Thirteen of the cables in the robot's base, and an air tube, must be held before they rise into the turning arm. A bought clamp grips them; this part carries the clamp.

All positions are from the middle of the bundle.
- Two cast lugs, each 18 mm wide, offer flat seats with M4 threads at ±37.5 mm. The milled spot round each thread is 36 mm across.
- The clamp's body is 19 × 36 mm, its length along the line between the lugs. It reaches 8 mm below its ears and must pass through this part.
- Its ears rest on top and take M3 screws at ±22.5 mm. 4 mm of each screw comes out below the ear.

A fitter tugging on the harness pulls with 50 N along the cables. Everything is fitted from one side, through the base's rear opening, so there is no reaching behind. 400 a year; closed, slightly oily space.

Nobody can hold a nut behind it, so the bracket has its own M3 threads. That settles the thickness: 3.04 mm of S235 gives six turns of thread.

It is a flat laser-cut strip, 85 × 27 mm, with 4 mm corners. A window of 19.4 × 36.4 mm lets the clamp's body through with 0.2 mm a side, so the window also keeps it from turning. The M4 holes are 4.5 mm.

Beside the window two strips remain, each 3.8 mm wide. The clamp's ears bring in 25 N at each M3 screw, 15 mm from the nearest M4 screw, so the strips bend with 25 × 15 = 375 N mm. Their section modulus together is 7.6 × 3.04² / 6 = 11.7 mm³, hence 32 MPa, a seventh of the steel's yield. A bend for stiffness isn't needed. Zinc plating keeps off rust.

The part in FreeCAD (millimetres):

```python
"""Base harness bracket."""

import FreeCAD as App
import Part
from FreeCAD import Vector

METRIC = {2.5: (0.45, 2.05, 2.9, 4.5), 3: (0.5, 2.5, 3.4, 5.5), 4: (0.7, 3.3, 4.5, 7), 5: (0.8, 4.2, 5.5, 8.5), 6: (1, 5, 6.6, 10), 8: (1.25, 6.8, 9, 13), 12: (1.75, 10.2, 14, 18)}
COVER_SCREW = 4
BRACKET = dict(thick=3.04, width=27, corner=4, screw=5)
CLAMP = dict(x=19, y=36, ears=45)
CLAMP_LUGS = dict(y=37.5)  # cast on the base's floor, for the bracket of its harness clamp


def oblong(x, y, radius, height):
    box = Part.makeBox(x, y, height, Vector(-x / 2, -y / 2, 0))
    upright = [e for e in box.Edges if e.BoundBox.ZLength > height / 2]
    return box.makeFillet(radius, upright)


def holes(places, d, depth):
    """What the holes take away, each from 0.5 above its place down to its depth."""
    return [Part.makeCylinder(d / 2, depth + 0.5, p + Vector(0, 0, 0.5), DOWN) for p in places]


DOWN = Vector(0, 0, -1)


def bracket_threads():
    return holes([Vector(0, side * CLAMP["ears"] / 2, BRACKET["thick"]) for side in (1, -1)], 3, BRACKET["thick"] + 0.5)


def clamp_window():
    return oblong(CLAMP["x"] + 0.4, CLAMP["y"] + 0.4, 1.2, BRACKET["thick"])


span = CLAMP_LUGS["y"]
corner = BRACKET["corner"]

bracket = oblong(BRACKET["width"], 2 * (span + BRACKET["screw"]), corner, BRACKET["thick"])
bracket = bracket.cut(clamp_window())
screw_holes = holes([Vector(0, side * span, BRACKET["thick"]) for side in (1, -1)], METRIC[COVER_SCREW][2], BRACKET["thick"] + 0.5)
bracket = bracket.cut(screw_holes + bracket_threads())

result = bracket
Part.show(result)
```
